This is the base on which a 20 kg robot arm stands, 60 a year. Its underside bolts to a flat plate 290 mm wide with four M12 screws on a 232 mm circle, at 45° to the vehicle's axes, and is located by two 8 mm dowels on the same circle at 0° and 180°. From above it receives the first joint's spigot, 168 mm in diameter, held by 18 radial M5 countersunk screws 60.5 mm above the underside and clocked by a 6 mm pin at 0°, which stands out 5 mm. The joint's housing, 188 mm across, turns just above, from 68 mm up. Cables rise through the middle. Brake stops lean on it with 1,060 N m and twist it with 410 N m; coolant may drip on it.

The load has to spread from a 168 mm spigot to bolts on 232 mm, so the shape is a hollow 45° cone on a flange of 268 mm. The worst case is a lean straight away from one bolt, which pulls it with 1,060 / 0.232 = 4.6 kN. A 20 mm flange with 11 mm under the heads takes that.

I sand-cast it in A356 round a core, since turning it from solid would waste most of the billet. Then the seats are turned and milled. V-shaped pockets open outward to let a key reach the bolts, and leave at least 9 mm of wall behind them.

One dowel enters a round hole and the other a slot 2 mm longer than wide, so their spacing needn't be exact.

The socket's rim stops at 67 mm, 1 mm below the turning housing. Its outside is 184 mm, which leaves 2 mm for a rubber band over the screws.

CAD program (FreeCAD, mm):

```python
"""Foot."""

import math
import FreeCAD as App
import Part
from FreeCAD import Vector


def tan(angle):
    return math.tan(math.radians(angle))


def polar(r, angle, z=0):
    return Vector(r * math.cos(math.radians(angle)), r * math.sin(math.radians(angle)), z)


def circle_of(d, n, z=0, start=0):
    """n places on a bolt circle."""
    return [polar(d / 2, start + 360 * k / n, z) for k in range(n)]


FOOT_D, FOOT_RIM, FOOT_CONE, FOOT_H, FOOT_PCD = 268, 20, 256, 68, 232
POCKET_R, POCKET_FLARE = 15, 45  # of the V round each of the foot's bolts
COLLAR, BAND_T, SEAM_W = 13, 2, 14  # every seam is a collar under a rubber band, and a running gap


class LARGE:
    r = 94
    spigot = 168
    seam_m = 5
    seam_n = 18


FOOT_BOLTS = circle_of(FOOT_PCD, 4, start=45)
FOOT_DOWELS = circle_of(FOOT_PCD, 2)
DOWEL_D = 8
DOWEL_SOCKET = 12
PIN_FLOAT = 2  # by which a locating slot is longer than wide
FOOT_BOLT_SEAT = 11
TIGHT = 0.02
SEAM_SCREW_Z = COLLAR / 2 - SEAM_W
KEY_PIN = (6, 12)
KEY_SLOT = 9.5
X, Y, Z = Vector(1, 0, 0), Vector(0, 1, 0), Vector(0, 0, 1)
FLIP = App.Rotation(X, 180)
CLEAR = {5: 5.5, 12: 13.5}  # ISO 273


def radial(r, angle, z):
    """A place on a barrel, with its z pointing outward."""
    return App.Placement(Vector(), App.Rotation(Z, angle)) * App.Placement(Vector(r, 0, z), App.Rotation(Y, 90))


def turned(corners):
    """A half section (radius, z) revolved about z."""
    points = [Vector(r, 0, z) for r, z in corners]
    face = Part.Face(Part.makePolygon(points + points[:1]))
    return face.revolve(Vector(), Z, 360)


def at_places(shape, places):
    return [shape.transformed(p.toMatrix()) for p in places]


def reamed(places, d, depth):
    """Blind H7 holes, drilled 2 deeper."""
    r, core = d / 2, d / 2 - 0.1
    return at_places(turned([(0, 0), (r, 0), (r, -depth), (core, -depth), (core, -depth - 2), (0, -depth - 2 - core * tan(31))]), places)


def pin_slot(at, d, depth):
    """A slot that points at the origin: its flanks clock a piece on a pin, whose distance is left free."""
    r, c = (d + TIGHT) / 2, PIN_FLOAT / 2
    wire = Part.Wire([
        Part.LineSegment(Vector(-c, -r, 0), Vector(c, -r, 0)).toShape(),
        Part.Arc(Vector(c, -r, 0), Vector(c + r, 0, 0), Vector(c, r, 0)).toShape(),
        Part.LineSegment(Vector(c, r, 0), Vector(-c, r, 0)).toShape(),
        Part.Arc(Vector(-c, r, 0), Vector(-c - r, 0, 0), Vector(-c, -r, 0)).toShape(),
    ])
    slot = Part.Face(wire).extrude(Vector(0, 0, depth))
    place = App.Placement(at, App.Rotation(Z, math.degrees(math.atan2(at.y, at.x))))
    return slot.transformed(place.toMatrix())


def countersunk(places, m, depth):
    """Clearance holes for ISO 10642 heads."""
    head, hole = 1.12 * m, CLEAR[m] / 2
    return at_places(turned([(0, 0.3), (head + 0.3, 0.3), (hole, hole - head), (hole, -depth), (0, -depth)]), places)


def seam_places(s, r):
    """The radial screws of a seam, at radius r."""
    return [radial(r, (k + 0.5) * 360 / s.seam_n, SEAM_SCREW_Z) for k in range(s.seam_n)]


def collar(s):
    """The socket of a seam, with its countersunk holes and the slot for the key pin"""
    outer, inner, top = s.r - BAND_T, s.spigot / 2, COLLAR - SEAM_W
    socket = turned([(inner, -SEAM_W), (outer, -SEAM_W), (outer, top), (inner + 0.5, top), (inner, top - 0.5)])
    length, width = 2 * (s.r - inner), KEY_PIN[0] + TIGHT
    key_slot = Part.makeBox(length, width, KEY_SLOT, Vector(inner - length / 2, -width / 2, top - KEY_SLOT))
    return socket.cut(countersunk(seam_places(s, outer), s.seam_m, outer - inner + 1) + [key_slot])


def foot_blank():
    top = FOOT_H - SEAM_W
    blank = turned([(LARGE.r - 2, 0), (FOOT_D / 2, 0), (FOOT_D / 2, FOOT_RIM - 1), (FOOT_D / 2 - 1, FOOT_RIM), (FOOT_CONE / 2, FOOT_RIM), (LARGE.r, top),
                    (LARGE.spigot / 2 - 4, top), (LARGE.spigot / 2 - 4, top - 8), (LARGE.r - 2, top - 24)])
    return blank.fuse(collar(LARGE).translated(Vector(0, 0, FOOT_H))).removeSplitter()


def bolt_pocket():
    """A V with a round root about the bolt, open toward +x."""
    apex, mouth = -POCKET_R / math.sin(math.radians(POCKET_FLARE)), 2 * POCKET_R
    half = (mouth - apex) * tan(POCKET_FLARE)
    root = polar(POCKET_R, 90 + POCKET_FLARE)
    a, b = Vector(mouth, -half, 0), Vector(root.x, -root.y, 0)
    c, d = root, Vector(mouth, half, 0)
    return Part.Face(Part.Wire([
        Part.LineSegment(a, b).toShape(),
        Part.Arc(b, Vector(-POCKET_R, 0, 0), c).toShape(),
        Part.LineSegment(c, d).toShape(),
        Part.LineSegment(d, a).toShape(),
    ]))


foot = foot_blank()

pocket = bolt_pocket().extrude(Vector(0, 0, FOOT_H)).translated(Vector(FOOT_PCD / 2, 0, FOOT_RIM))
foot = foot.cut([pocket.rotated(Vector(), Z, 45 + 360 * k / len(FOOT_BOLTS)) for k in range(len(FOOT_BOLTS))])

holes = []
for p in FOOT_BOLTS:
    holes.append(Part.makeCylinder(CLEAR[12] / 2, FOOT_RIM + 1, p - Vector(0, 0, 1)))
    holes.append(Part.makeCylinder(10, FOOT_RIM, p + Vector(0, 0, FOOT_BOLT_SEAT)))
holes += reamed([App.Placement(FOOT_DOWELS[0], FLIP)], DOWEL_D, DOWEL_SOCKET)
holes.append(pin_slot(FOOT_DOWELS[1], DOWEL_D, DOWEL_SOCKET))
foot = foot.cut(holes).removeSplitter()

result = foot
Part.show(result)
```
